A rescue drone's anti-collision strobe must stand clear of the battery housing so that it is seen from the side. Design its support; one per aircraft, 40 a year.

Datum: the deck's top at the aircraft's centre, x forward, y left, z up. The housing has an upright flat pad at y = -51.5, centred on x = 0, z = 23.5, with M3 threads at ±36 mm along and ±15.5 mm up from there. You may cover 86 x 45 mm of it. A blind pocket in it, 5 mm deep, spans x = -30 to 30 and z = 15 to 37. The strobe weighs 31 g. Its square foot, 12 x 12 mm with R2 corners, stands at x = 4, y = -80, z = 24, and has two M3 threads 7 mm deep at 3.2 mm either side along x. Its M3 screws are 10 mm long and come from below. Its two 1 mm leads leave the foot's rear face at z = 27 and go down into the deck at x = -12, y = -80.

The strobe must keep its heading. Expect rain, rotor vibration of up to 105 Hz and landings of about 10 g.

Even at 10 g the strobe pulls with only 3 N, so stiffness against vibration matters more than strength. I print the bracket in PA12 as one piece.

A plate of 82 x 42 x 2.5 mm spreads the load over the four pad screws. From it a shelf 4 mm thick runs out, 28 mm wide at the root and narrowing to a 22 mm round seat under the strobe. A 3 mm rib below, which starts 11 mm deep at the plate, stops the shelf bending. Its foot reaches 7 mm below the pad's pocket, so there the plate bears on solid pad. But the shelf's root lies over the pocket, where the plate has nothing behind it and can flex, so the strobe may still nod. Tap it on the first aircraft: it must ring at 130 Hz or more, clear of the rotors' 105 Hz. If it doesn't, the plate must become 4 mm thick, which makes it four times as stiff, with M3 x 8 screws into the pad.

The strobe's foot stands in a square recess of 12.4 mm with a rim 1.5 mm high. The rim holds the heading, which two screws only 6.4 mm apart would hold poorly by themselves. The floor there is 5 mm thick, so the 10 mm screws enter the strobe by 5 of its 7 mm and can't bottom.

CAD program (FreeCAD, mm):

```python
"""Strobe bracket."""

import FreeCAD as App
import Part
from FreeCAD import Vector


def corners(x, y):
    """The four places (+-x, +-y)."""
    return [(x, y), (-x, y), (-x, -y), (x, -y)]


M3_CLEAR = 3.4
PRINT_FIT = 0.4
COVER_W = 82
COVER_H = 42
COVER_SCREWS = (36, 15.5)
PAD_Y = 51.5
SIDE_PLATE_Z = 23.5
SIDE_PLATE_T = 2.5
SHELF_Z, SHELF_T = 23, 4
STROBE_AT, STROBE_FOOT, STROBE_FOOT_Z = (4, -80, 42), 12, 24
STROBE_SCREWS = [(3.2, 0), (-3.2, 0)]

# the battery housing's right pad: z out of it, y up
PAD_FACE = App.Placement(Vector(0, -PAD_Y, SIDE_PLATE_Z), App.Rotation(Vector(1, 0, 0), 90))


def profile(points):
    return Part.Face(Part.makePolygon(points + points[:1]))


def rounded_block(place, w, h, r, depth):
    """A rounded rectangle extruded along the place's z."""
    box = Part.makeBox(w, h, depth, Vector(-w / 2, -h / 2, 0))
    block = box.makeFillet(r, [e for e in box.Edges if e.BoundBox.ZLength > depth / 2])
    return block.transformed(place.toMatrix())


def posts(places, d, z):
    """Upright cylinders at (x, y) between two heights."""
    return [Part.makeCylinder(d / 2, abs(z[1] - z[0]), Vector(x, y, min(z))) for x, y in places]


def cover_plate(face, thickness):
    """The 82 x 42 plate that lies on the pad, with its four screw holes."""
    plate = rounded_block(face, COVER_W, COVER_H, 1.5, thickness)
    screws = posts(corners(*COVER_SCREWS), M3_CLEAR, (0, thickness))
    return plate.cut([s.transformed(face.toMatrix()) for s in screws])


def side_bracket(root, tip, seat):
    """A plate on the housing's right pad, with a ribbed shelf that runs out to a round seat."""
    x, y = tip
    plate_y = -(PAD_Y + SIDE_PLATE_T)
    under = SHELF_Z - SHELF_T
    plate = cover_plate(PAD_FACE, SIDE_PLATE_T)
    shelf = profile([
        Vector(x - root, plate_y, under),
        Vector(x + root, plate_y, under),
        Vector(x + seat / 2 - 1, y, under),
        Vector(x - seat / 2 + 1, y, under),
    ]).extrude(Vector(0, 0, SHELF_T))
    rib = profile([
        Vector(x - 1.5, plate_y, 8),
        Vector(x - 1.5, plate_y, under),
        Vector(x - 1.5, y + 7, under),
    ]).extrude(Vector(3, 0, 0))
    return plate.multiFuse([shelf, rib] + posts([tip], seat, (under, SHELF_Z))).removeSplitter()


def strobe_place(z):
    return App.Placement(Vector(STROBE_AT[0], STROBE_AT[1], z), App.Rotation())


bracket = side_bracket(14, STROBE_AT[:2], 22)
bracket = bracket.fuse(rounded_block(strobe_place(SHELF_Z), STROBE_FOOT + 4, STROBE_FOOT + 4, 4, STROBE_FOOT_Z - SHELF_Z + 1.5))
bracket = bracket.cut(rounded_block(strobe_place(STROBE_FOOT_Z), STROBE_FOOT + PRINT_FIT, STROBE_FOOT + PRINT_FIT, 2, 2))
bracket = bracket.cut(posts([(STROBE_AT[0] + x, STROBE_AT[1] + y) for x, y in STROBE_SCREWS], M3_CLEAR, (SHELF_Z - SHELF_T, STROBE_FOOT_Z)))

result = bracket.removeSplitter()
Part.show(result)
```
